- Left outer shell of a toy car's drive: carries two wheel shafts and four gear pins, and shows the gears. 20,000 a year.
- Datum: x rearward from mid-car, y up from the floor, z outward from the centre plane.
- The body is open at the side, with its rim at z 54 and its roof at y 90.5. Under its floor hangs a gear trough, down to y 8.5 and also open at z 54, which the shell must close. The body's dowel seats are 3.15 mm round at (98, 30), and 3.15 x 4.35 mm, long in x, at (-98, 30). Its pilots for 2.6 mm screws are at (114, 30) and (-114.5, 38.5).
- Shafts: 4 mm, at (±65, 38), with a thrust collar ending at z 52.4. Wheels, 76 mm across at z 76.5, load each with 10 N up and 8 N sideways.
- Pins, 2.5 mm, from z 36: to z 76 at (0, 42.5) and (0, 63.2); to z 56 at (±39.5, 59.9).
- A gear plate, outer face at z 38, bears the inner ends of the shafts and pins. It is fixed at (±27, 29.5) and (±78, 76). Two of these places have sockets, 5.6 mm wide and 1.5 mm deep, in collars that stand on this face up to z 39.5. They locate it: a round one at (-27, 29.5), and one at (78, 76) that is 0.9 mm longer toward the first.
- Indoor dust; greased bearings.

The gears must show and the shell must carry the wheels, so it is injection moulded in smoked polycarbonate, which is both clear and tough.

It is a hollow shell from z 54 to 78, with walls about 2 mm thick. Two arches of 44 mm radius leave almost 6 mm round the tyres. Each shaft runs in a bore of 4.2 mm at its waist, from z 52.6 to 59. The bore widens both ways, so that cores can draw from each side.

Two 3 mm dowels, 5 mm long, take the wheels' upward load, and the screws clamp and take the sideways pull. The front screw's hole is 1.2 mm longer than wide, like the body's front seat: over this length a 0.3 % difference in shrinkage is more than 0.6 mm.

Four posts reach in to the gear plate. They are cored from outside, to keep thick plastic from sinking. Tubes hold the two long pins, and small holes show their ends.

The model, in build123d:

```python
"""Left housing."""

import functools
import math
from collections import namedtuple
from build123d import *

WALL = 2
DRAFT = 1
BORE_DRAFT = 0.6
LEAD_IN = 0.3
FLOOR, ROOF = 23, 90.5
REAR_TOP, REAR_KNEE, NOSE = (-130, 68), (-129.5, 37.5), (130, 50)
PROFILE = [(-119, FLOOR), (106, FLOOR), (127, 42), NOSE, (92, ROOF), (-105, ROOF), REAR_TOP, REAR_KNEE]
BODY_W, HOUSING_W, HOUSING_TOP = 54, 78, ROOF - 0.2
WHEELBASE, AXLE_Z, ARCH_R = 130, 38, 44
TROUGH_R = 29.5
TROUGH_Z = 19.5
SIDE_SCREWS = [(-114, 30), (114.5, 38.5)]
SCREW_RECESS = 6.6
DOWELS = [(-98, 30), (98, 30)]
DOWEL_D = 3
DOWEL_LENGTH = 5
SIDE_SLOT = 1.2  # the rear dowel's seat is round; the front one and the front screw's hole are this much longer than wide
FLUTE_W = 12
FLUTE_DEPTH = 0.6
SCREW_PILOT = 2.1
SCREW_CLEAR = 2.9
BOSS_D = 5.4
FLOAT = 0.1  # the pinions stand this much closer: under load the gears move apart on their pins
Teeth = namedtuple("Teeth", "count module shift w0 w1")
FIRST_PINION = Teeth(8, 0.8, 0.5, 43, 47.5)
IDLER = Teeth(44, 0.8, -0.5, 43.5, 47)
SECOND_WHEEL, SECOND_PINION = Teeth(64, 0.8, 0.5, 43.5, 47), Teeth(20, 0.8, 0, 47, 52.2)
FINAL = Teeth(64, 0.8, 0, 47.9, 51.9)
GEAR_HUB_W1 = 52.4
END_PLAY = 0.2
PIN_SEAT = 2.55
PIN_W = 36
LONG_PIN = 40
SHORT_PIN = 20
SHAFT_D = 4
RUNNING = 0.2
PLATE_W = 36
PLATE_POSTS = [(side * x, z) for x, z in ((27, 29.5), (78, 76)) for side in (-1, 1)]


def centres(a, b):
    return a.module * (a.count + b.count) / 2


def apex(a, from_a, b, from_b):
    """The point left of the line a to b at those distances from its ends."""
    span = math.dist(a, b)
    turn = math.atan2(b[1] - a[1], b[0] - a[0]) + math.acos((from_a**2 + span**2 - from_b**2) / (2 * from_a * span))
    return a[0] + from_a * math.cos(turn), a[1] + from_a * math.sin(turn)


IDLER_AT = (0, AXLE_Z + 4.5)
FIRST_AT = (0, IDLER_AT[1] + centres(FIRST_PINION, IDLER) - FLOAT)
AXLES = [(-WHEELBASE / 2, AXLE_Z), (WHEELBASE / 2, AXLE_Z)]
SECOND_X, SECOND_Z = apex(IDLER_AT, centres(IDLER, SECOND_WHEEL), AXLES[1], centres(SECOND_PINION, FINAL))
SECONDS = [(-SECOND_X, SECOND_Z), (SECOND_X, SECOND_Z)]
BARREL_W = 60
BASE = (Align.CENTER, Align.CENTER, Align.MIN)


def post(d, z0, z1, mode=Mode.ADD, draft=BORE_DRAFT):
    """A round boss or cored hole, d across at z0, that narrows toward z1."""
    end = d / 2 - abs(z1 - z0) * math.tan(math.radians(draft))
    radii = (d / 2, end) if z1 > z0 else (end, d / 2)
    with Locations((0, 0, min(z0, z1))):
        if draft:
            Cone(*radii, abs(z1 - z0), align=BASE, mode=mode)
        else:
            Cylinder(d / 2, abs(z1 - z0), align=BASE, mode=mode)


def disc(d, z0, z1, mode=Mode.ADD):
    post(d, z0, z1, mode, draft=0)


def cored(d, waist, *mouths):
    """A moulded bore, d across at its waist, that widens toward each mouth and ends in a lead-in."""
    for mouth in mouths:
        post(d, waist, mouth, Mode.SUBTRACT, -BORE_DRAFT)
        lead_in(d + 2 * abs(mouth - waist) * math.tan(math.radians(BORE_DRAFT)), mouth, waist)


def lead_in(d, mouth, toward, size=LEAD_IN):
    post(d + 2 * size, mouth, mouth + math.copysign(2 * size, toward - mouth), Mode.SUBTRACT, 45)


def rise(sketch, z0, z1, mode=Mode.ADD, draft=0):
    """Extrudes a sketch from z0 to z1, narrowing by the draft."""
    faces = [Pos(0, 0, z0) * (face if face.normal_at().Z * (z1 - z0) > 0 else -face) for face in sketch.faces()]
    extrude(faces, amount=abs(z1 - z0), taper=draft, mode=mode)


def rib(x0, x1, y0, y1, z0, z1, mode=Mode.ADD, draft=BORE_DRAFT):
    """A drafted block with its root at z0."""
    with BuildSketch() as plan:
        with Locations(((x0 + x1) / 2, (y0 + y1) / 2)):
            Rectangle(abs(x1 - x0), abs(y1 - y0))
    rise(plan.sketch, z0, z1, mode, draft)


def oblong(d, travel):
    """A slot, d wide, drawn out along x by the travel; round if there is none."""
    with BuildSketch() as s:
        SlotCenterToCenter(travel, d) if travel else Circle(d / 2)
    return s.sketch


@functools.cache
def profile(inset=0):
    """The body seen from the side."""
    with BuildSketch() as s:
        Polygon(*PROFILE, align=None)
        if inset:
            offset(amount=-inset, kind=Kind.INTERSECTION)
    return s.sketch


@functools.cache
def belly(inset=0):
    """The gear trough that hangs under the floor, seen from the side."""
    with BuildSketch() as s:
        with Locations(*AXLES):
            Circle(TROUGH_R - inset)
        with Locations((0, TROUGH_Z + inset)):
            Rectangle(WHEELBASE, AXLE_Z - TROUGH_Z, align=(Align.CENTER, Align.MIN))
        split(bisect_by=Plane.XZ.offset(-FLOOR - WALL), keep=Keep.TOP)
    return s.sketch


def housing_room():
    """The hollow of a side housing: inside its rim and round its wheel arches."""
    with BuildPart() as p:
        rise(profile(WALL), BODY_W, HOUSING_W - WALL + 0.2, draft=DRAFT)
        with Locations(*AXLES):
            post(2 * (ARCH_R + WALL), HOUSING_W, BODY_W, Mode.SUBTRACT, DRAFT)
        x, z = SIDE_SCREWS[0]  # a web ties the rear screw's tube to the floor and the arch
        rib(x - 3.4, x + 8, FLOOR, z, HOUSING_W, BODY_W - 1, Mode.SUBTRACT)
    return p.part


@functools.cache
def make_right_housing():
    """x forward, y up, z outward."""
    floor, pin_end = BODY_W + WALL, PIN_W + LONG_PIN + END_PLAY
    thrust = GEAR_HUB_W1 + END_PLAY
    with BuildPart() as p:
        with BuildSketch() as outline:
            add(profile())
            split(bisect_by=Plane.XZ.offset(-HOUSING_TOP), keep=Keep.TOP)
            fillet(outline.vertices(), 1.5)
        rise(outline.sketch, BODY_W, HOUSING_W, draft=DRAFT)
        fillet(p.edges().group_by(Axis.Z)[-1], 0.8)
        with BuildSketch() as pad:  # carries the body's flutes on over the rear slope
            slope = Vector(REAR_KNEE) - Vector(PROFILE[0])
            with Locations(Location(Vector(PROFILE[0]) + slope / 2, math.degrees(math.atan2(slope.Y, slope.X)))):
                Rectangle(slope.length - 2, 2 * FLUTE_DEPTH)
        rise(pad.sketch, BODY_W, BODY_W + FLUTE_W, draft=DRAFT)
        with Locations(*AXLES):
            post(2 * ARCH_R, HOUSING_W, floor, Mode.SUBTRACT, DRAFT)
        add(housing_room(), mode=Mode.SUBTRACT)
        rise(belly(), BODY_W, floor)
        with Locations(*DOWELS):
            post(DOWEL_D, BODY_W, BODY_W - DOWEL_LENGTH + 0.8)
            post(DOWEL_D - 0.1, BODY_W - DOWEL_LENGTH + 0.8, BODY_W - DOWEL_LENGTH, draft=40)
        with Locations(*SIDE_SCREWS):  # sunk screws
            post(8.8, pin_end, BODY_W)
            post(SCREW_RECESS, HOUSING_W, floor, Mode.SUBTRACT)
        for at, travel in zip(SIDE_SCREWS, (0, SIDE_SLOT)):
            rise(Pos(*at) * oblong(SCREW_CLEAR, travel), BODY_W, floor, Mode.SUBTRACT)
        rib(-0.7, 0.7, IDLER_AT[1], FIRST_AT[1], pin_end, BODY_W + 10)
        with Locations(IDLER_AT, FIRST_AT):  # tubes for the long pins, whose ends show outside
            post(6, pin_end, thrust)
            disc(PIN_SEAT, pin_end - WALL, pin_end, Mode.SUBTRACT)
            cored(PIN_SEAT, pin_end - WALL, thrust)
            disc(2, pin_end, HOUSING_W, Mode.SUBTRACT)
            disc(4, HOUSING_W - 0.6, HOUSING_W, Mode.SUBTRACT)
        with Locations(*SECONDS):
            disc(6, thrust, BODY_W)
            disc(6, floor, floor + 1.5)
            cored(PIN_SEAT, PIN_W + SHORT_PIN + END_PLAY, thrust)
        with Locations(*AXLES):  # wheel bearings with silicone grease, 65 rpm; 0.3 MPa under the car's weight, about 1.5 MPa under the brief's full wheel load
            disc(8, thrust, BODY_W)
            post(8, floor, BARREL_W - 1)
            cored(SHAFT_D + RUNNING, BODY_W, thrust, BARREL_W - 1)
        with Locations(*PLATE_POSTS):
            post(BOSS_D + 0.3, BODY_W, PLATE_W + WALL)
            disc(SCREW_PILOT, PLATE_W + WALL, PLATE_W + WALL + 7.5, Mode.SUBTRACT)
            post(2.8, floor, PLATE_W + WALL + 9, Mode.SUBTRACT)
    return p.part


@functools.cache
def make_left_housing():
    with BuildPart() as p:
        add(mirror(make_right_housing(), Plane.YZ, mode=Mode.PRIVATE))
    return p.part


result = make_left_housing()
```
